The electronics bay of a tracked robot needs a lid, sealed to IP65 on a flat gasket. We build 60 a year.

Origin: the bay's centre, x forward. The bay's opening is 216 by 374 mm; the frame under the lid allows 280 by 450. M10 screws enter the frame at x 0 and ±123 with y ±203, and at x ±123 with y 0 and ±101.5.

The leads to cameras, lamps and antennas plug in here through thirteen M20 × 1.5 sockets, 24 mm across flats: seven at y -98 and six at y 98, each row starting at x -96 and stepping 32.

A controller board, 160 by 100 mm, lies centrally below and must come out without removing the lid. Its own sealed cover, 216 by 156 mm, has M6 screws at x ±98 and y ±68, and midway along each side.

Two brackets for the outer cover stand on M8 screws at x -43, y ±133, in closed bosses under the lid.

Thirteen sockets and eight cover screws all want thread, so the plate's thickness comes from them. 8 mm of S355 gives an M20 × 1.5 socket five turns and an M6 screw more than its diameter. It also stays flat between lid screws up to 123 mm apart. Laser cutting makes the whole pattern in one go, and tapping follows.

The outline is 276 by 446 mm with 8 mm corners, 2 mm inside the frame's allowance all round.

The middle opening is 176 by 116 mm, so the board passes with 8 mm to spare on every side and the small cover still has a 20 mm land. The sockets at y ±98 leave at least 6 mm between their hexagons and that cover, however they are turned.

The lid screws pass through 10.5 mm holes, close enough for sealing washers to stay centred. The bracket holes are 9 mm and lead into the closed bosses, so they open no way into the hull.

The model, in FreeCAD:

```python
"""Control lid. x is measured from the robot's origin, so the bay's centre lies at x -47; the lid's underside is at z 0."""

import FreeCAD as App
import Part
from FreeCAD import Vector

SIDES = {"right": -1, "left": 1}
CLEAR = {3: 3.4, 4: 4.5, 5: 5.5, 6: 6.6, 8: 9, 10: 11, 12: 13}  # clearance holes
CLOSE = {6: 6.4, 10: 10.5}  # close clearance holes, under sealing washers
HULL_OUT = 225
LID_T = 8
BULKHEADS = (-187, 93)
BAYS = {"Control": (*BULKHEADS, 3)}  # from, to, screws a side
LID_INSET = 2
LID_SCREW_INSET = 17
LID_SCREW_OUT = 203
LEADS = {-1: ("rear rangers", "tail lamps", "head cameras", "alarm", "nose rangers", "headlamps", "pan motor"), 1: ("whip", "stop", "panel antenna", "gas detector", "lift", "deck camera")}
LID_SOCKETS = {lead: (-143 + 32 * k, s * 98) for s, leads in LEADS.items() for k, lead in enumerate(leads)}
LID_SOCKET = (20, 18, 14)
SERVICE_OPENING = (176, 116)
SERVICE_RIM = 20
TRAY_X = -47
SKIN = 2
SKIRT_OUT = 231
BRACKET = (96, 60)
BEAM_X = -90


def oblong(x0, x1, y0, y1, radius):
    """A block as thick as the lid, with its upright edges rounded."""
    block = Part.makeBox(x1 - x0, y1 - y0, LID_T, Vector(x0, y0, 0))
    return block.makeFillet(radius, [e for e in block.Edges if e.BoundBox.ZLength > LID_T / 2])


def pierce(diameter, points):
    """Cutters for through holes square to the lid."""
    return [Part.makeCylinder(diameter / 2, LID_T + 2, Vector(x, y, -1)) for x, y in points]


def lid_screws(bay):
    start, end, count = BAYS[bay]
    start, end = start + LID_SCREW_INSET, end - LID_SCREW_INSET
    sides = [(start + (end - start) * k / (count - 1), s * LID_SCREW_OUT) for k in range(count) for s in (-1, 1)]
    return sides + [(x, k * LID_SCREW_OUT / 2) for x in (start, end) for k in (-1, 0, 1)]


def lid_outline(bay):
    return oblong(BAYS[bay][0] + LID_INSET, BAYS[bay][1] - LID_INSET, LID_INSET - HULL_OUT, HULL_OUT - LID_INSET, 8)


SERVICE_SCREWS = [(TRAY_X + i * (SERVICE_OPENING[0] + SERVICE_RIM) / 2, j * (SERVICE_OPENING[1] + SERVICE_RIM) / 2) for i in (-1, 0, 1) for j in (-1, 0, 1) if i or j]


def boss_screws():
    """Those of the cover's brackets."""
    return [(BEAM_X, s * (SKIRT_OUT - SKIN - BRACKET[0])) for s in SIDES.values()]


def service_outline(rim):
    x, y = SERVICE_OPENING[0] / 2 + rim, SERVICE_OPENING[1] / 2 + rim
    return oblong(TRAY_X - x, TRAY_X + x, -y, y, 8)


bay = "Control"
sockets = LID_SOCKETS.values()

plate = lid_outline(bay)
cutters = pierce(CLOSE[10], lid_screws(bay))
cutters += pierce(CLEAR[8], boss_screws())
cutters.append(service_outline(0))
cutters += pierce(6, SERVICE_SCREWS)
cutters += pierce(LID_SOCKET[0], sockets)

result = plate.cut(cutters)
Part.show(result)
```
